Keeps two groups of spindle bearings apart in a small milling head.
- It stands in a 42 mm bore, between bearing outer rings whose facing sides are 38 mm apart.
- It may touch the outer rings only: nothing inside a diameter of 35 mm.
- A second spacer, 26 mm in outside diameter, turns inside it between the inner rings. The two lengths must agree, or the bearings lose their setting.
- A cap with four M4 screws clamps the stack, up to 4 kN a screw.
- It must go in by hand.
- 300 a year.

What counts is length, and above all length equal to that of the turning spacer. Both are therefore turned from C45 tube and ground on their ends together, to 38 mm.

The outside is 41.9 mm, so the ring slides into the 42 mm bore by hand; the bearings do the centring. The inside is 36 mm, which keeps the ends on the outer rings and leaves 5 mm all round to the turning spacer.

The end area is then pi/4 x (41.9² - 36²) = 361 mm². At a full clamp load of 16 kN that means 44 MPa, low enough for C45 without hardening. A plain ring is enough: it needs no holes or steps.

CAD program (CadQuery, mm):

```python
"""Outer spacer."""

import cadquery as cq

SPINDLE_BEARING_W = 12
LOWER_BEARING = 27
UPPER_BEARING = 89
SPACER_L = UPPER_BEARING - LOWER_BEARING - 2 * SPINDLE_BEARING_W
OUTER_SPACER = (41.9, 36)


def ring(outside, inside, length):
    return cq.Workplane("XY").circle(outside / 2).circle(inside / 2).extrude(length)


result = ring(*OUTER_SPACER, SPACER_L)
```
